Two of these carry a robot's spring balancer between the cheeks of its turret, 600 a year in all, and each bears half of a 37 kN pull while the barrel rocks. From a seat face 6 mm deep in a 102 mm recess outside the cheek, with four M6 threads on a 72 mm circle, a 50 mm bore runs 26 mm inward. Beyond it the barrel holds a 40 × 52 × 5 mm lip seal at 28 to 33 mm and a 25 × 52 × 18 mm spherical roller bearing at 34 to 52 mm, with a 1 mm grease space behind it. The cheeks close by about 0.6 mm under load, the pin is pushed in from outside, and the bearing has to be greased in place.

Bearing, seal and cheek ask for three diameters that step down inward, so the pin slides in from outside: 50 mm in the cheek, 40 under the seal, 25 in the bearing. It is a turned piece of 16MnCr5, whose journals can be case-hardened.

The bearing's centre lies 9.7 mm from the last shoulder. With 18.5 kN and a 9 mm hole up the middle, the 25 mm journal sees 18,500 × 9.7 / 1,508 = 119 MPa.

That shoulder stops 0.7 mm short of the inner ring. The two pins together leave 1.4 mm of float, more than the cheeks close by. A small cone there leads the seal's lip on.

A 100 × 8 mm head takes four M6 screws in 4.5 mm deep counterbores. The central hole has an M10 × 1 thread for a nipple, which also takes a puller. Grease comes out at the tip, behind the rollers.

The part in CadQuery (millimetres):

```python
"""Trunnion pin. z runs inward from the head's outer face, so the cheek's seat face lies at z = 8."""

import math
import cadquery as cq

LEAD = 0.5  # lead-in chamfer of seats, spigots and shaft ends
LIP_ANGLE = 20  # of the cone that leads into a lip seal, DIN 3760
SLIP = 0.04
RACEWAY = 0.008
TRUNNION_BEARING, TRUNNION_SEAL, TRUNNION_FIT = (25, 52, 18), (40, 52, 5), 0.015
NIPPLE, GREASE_WAY = (10, 1, 5.5), 9  # DIN 71412 A: thread, pitch, length
PIN_HEAD_D = 100
PIN_HEAD = 8
PIN_SCREWS = (36, 4)  # radius, count
PIN_BOLTS = (6.6, 11, 4.5)  # clearance, counterbore, its depth
PIN_NIPPLE = (NIPPLE[0], 12)  # also takes the puller

head = PIN_HEAD_D / 2
spigot, spigot_end = (50 - SLIP) / 2, 35
raceway, raceway_end = (TRUNNION_SEAL[0] - RACEWAY) / 2, 41.3
journal, length = (TRUNNION_BEARING[0] - TRUNNION_FIT) / 2, 59
lip = 0.8

pin = (
    cq.Workplane("XZ")
    .polyline([
        (0, 0),
        (head - LEAD, 0),
        (head, LEAD),
        (head, PIN_HEAD - LEAD),
        (head - LEAD, PIN_HEAD),
        (spigot, PIN_HEAD),
        (spigot, spigot_end - LEAD),
        (spigot - LEAD, spigot_end),
        (raceway, spigot_end),
        (raceway, raceway_end - lip / math.tan(math.radians(LIP_ANGLE))),
        (raceway - lip, raceway_end),
        (journal, raceway_end),
        (journal, length - LEAD),
        (journal - LEAD, length),
        (0, length),
    ])
    .close()
    .revolve(360, (0, 0, 0), (0, 1, 0))
)

pin = (
    pin.faces("<Z")
    .workplane(origin=(0, 0, 0))
    .polarArray(PIN_SCREWS[0], 0, 360, PIN_SCREWS[1])
    .cboreHole(*PIN_BOLTS)
)

# grease enters behind the rollers and leaves under the seal's lip
result = pin.faces("<Z").workplane(origin=(0, 0, 0)).cboreHole(GREASE_WAY, *PIN_NIPPLE)
```
